Our gear lever turns a shaft; inside the gear case a crank on that shaft must push the shifting fork along. Please design the crank.

The datum is the shaft's axis. The shaft is 19.95 mm across and ends 13 mm in front of the fork's face. It has a 5 mm cross hole 6 mm from its end. An 8 mm pin stands 12 mm out of the fork's face and moves on a straight level line, 105 mm below the axis. In fourth gear it is 20 mm toward the case's lid, and in first 88 mm the other way. In fourth gear the cross hole points level at the lid's opening, from where its pin is driven in. The lid's inner face is 47 mm from the axis.

A hand pull of 50 N on the 325 mm lever gives 16 N m. Everything runs in oil mist. 25 a year.

The fork's pin runs straight while the crank swings, so their distance changes from 105 mm to √(105² + 88²) = 137 mm. A slot takes this up. It is 8.1 mm wide, starts 98 mm from the axis and is open at the arm's tip, at 144 mm. That leaves 3 mm beyond the pin at either extreme.

The crank is milled from C45 plate, 12 mm thick. That fits in front of the fork with 1 mm to spare and leaves 3.5 mm of steel on each side of the 5 mm cross hole. The arm is about 26 mm wide, so each prong is 9 mm. In first gear the pin pushes with 16 / 0.137 = 117 N, 39 mm from the slot's root, which bends a prong to about 29 MPa.

The hub is 40 mm across, with 10 mm walls beside its 20 mm bore. The arm leaves it 11 degrees off square to the cross hole, so that the hole faces the lid in fourth gear.

The model, in build123d:

```python
"""Shifter crank."""

import math
from collections import namedtuple
from build123d import *

Speed = namedtuple("Speed", "pinion gear place")  # teeth, and the pinion's place along the layshaft in steps
SPEEDS = {1: Speed(20, 92, 0), 2: Speed(29, 83, -1), 3: Speed(39, 73, 7), 4: Speed(52, 60, 10)}  # 6, 9.6, 14.7 and 23.9 rpm at the chuck
CHANGE_STEP = 18
GEAR_THROW = 2 * CHANGE_STEP  # from one speed to the next: a pair is 4 out of mesh before the next one enters
GEAR_SHIFT = GEAR_THROW * (len(SPEEDS) - 1)
CRANK_Y = (-112, -100)
CROSS_PIN_D = 5
SHIFTER_AT = (2055, 630)
FORK_PIN_AT = (2075, 525)
CRANK_ANGLES = [math.degrees(math.atan2(FORK_PIN_AT[0] - shift - SHIFTER_AT[0], SHIFTER_AT[1] - FORK_PIN_AT[1])) for shift in (0, GEAR_SHIFT)]  # from plumb
RUN = 0.05
UP = (0, 0, 1)
RIGHT = (1, 0, 0)
BACK = (0, 1, 0)


def both(half, middle=0):
    return middle - half, middle + half


CUT = Mode.SUBTRACT
AXES = {"X": RIGHT, "Y": BACK, "Z": UP}


def across(axis, level):
    """The sketch plane square to an axis. Its coordinates are (y, z), (x, z) or (x, y)."""
    return {"X": Plane.YZ.offset(level), "Y": Plane.XZ.offset(-level), "Z": Plane.XY.offset(level)}[axis]


def blended(points, radii, closed):
    """Lines through the points, with an arc at each corner that has a radius."""
    corners = []
    for k, (p, r) in enumerate(zip(points, radii)):
        if not r:
            corners.append((p, None, p))
            continue
        a, b = (points[k - 1] - p).normalized(), (points[(k + 1) % len(points)] - p).normalized()
        half = math.radians(a.get_angle(b)) / 2
        corners.append((p + a * (r / math.tan(half)), p + (a + b).normalized() * (r / math.sin(half) - r), p + b * (r / math.tan(half))))
    edges = []
    for k, (start, middle, end) in enumerate(corners):
        if middle is not None:
            edges.append(Edge.make_three_point_arc(start, middle, end))
        following = corners[(k + 1) % len(corners)][0]
        if (closed or k < len(corners) - 1) and (following - end).length > 1e-6:
            edges.append(Edge.make_line(end, following))
    return Wire(edges)


def outline(points):
    """A face from corners (u, v) or (u, v, radius)."""
    if sum(a[0] * b[1] - a[1] * b[0] for a, b in zip(points, points[1:] + points[:1])) < 0:
        points = points[::-1]
    return Face(blended([Vector(*p[:2]) for p in points], [p[2] if len(p) > 2 else 0 for p in points], True))


def mirrored(points):
    """Half an outline, completed across v = 0."""
    return points + [(p[0], -p[1], *p[2:]) for p in points[::-1]]


def prism(axis, span, section, mode=Mode.ADD):
    """Extrudes corners, or a sketch, over a span of an axis."""
    section = outline(section) if isinstance(section, list) else section
    extrude(across(axis, min(span)) * section, abs(span[1] - span[0]), dir=AXES[axis], mode=mode)


def boss(axis, span, d, *places, mode=Mode.ADD):
    """Cylinders along an axis, at the origin or at the places given."""
    plane = across(axis, sum(span) / 2)
    with Locations(*[plane.location * Pos(*p) for p in places or [(0, 0)]]):
        Cylinder(d / 2, abs(span[1] - span[0]), mode=mode)


def bore(axis, span, d, *places):
    boss(axis, span, d, *places, mode=CUT)


CRANK_SLOT, CRANK_W, CRANK_R = 8 + 2 * RUN, 26, (98, 144)  # the slot's root and the arm's tip
CRANK_ARM = mirrored([(50, CRANK_W / 2, 20), (CRANK_R[1], CRANK_W / 2, 3), (CRANK_R[1], CRANK_SLOT / 2, 1), (CRANK_R[0], CRANK_SLOT / 2, CRANK_SLOT / 2)])
CRANK = [(20, 20, 12), (20, -20, 20), *[(*tuple(Vector(u, v).rotate(Axis.Z, CRANK_ANGLES[0] - 90))[:2], r) for u, v, r in CRANK_ARM[1:]], (-20, -20, 20), (-20, 20, 12)]

with BuildPart() as crank:
    prism("Y", CRANK_Y, CRANK)
    bore("Y", CRANK_Y, 20)
    bore("X", both(20), CROSS_PIN_D, (sum(CRANK_Y) / 2, 0))

result = crank.part
```
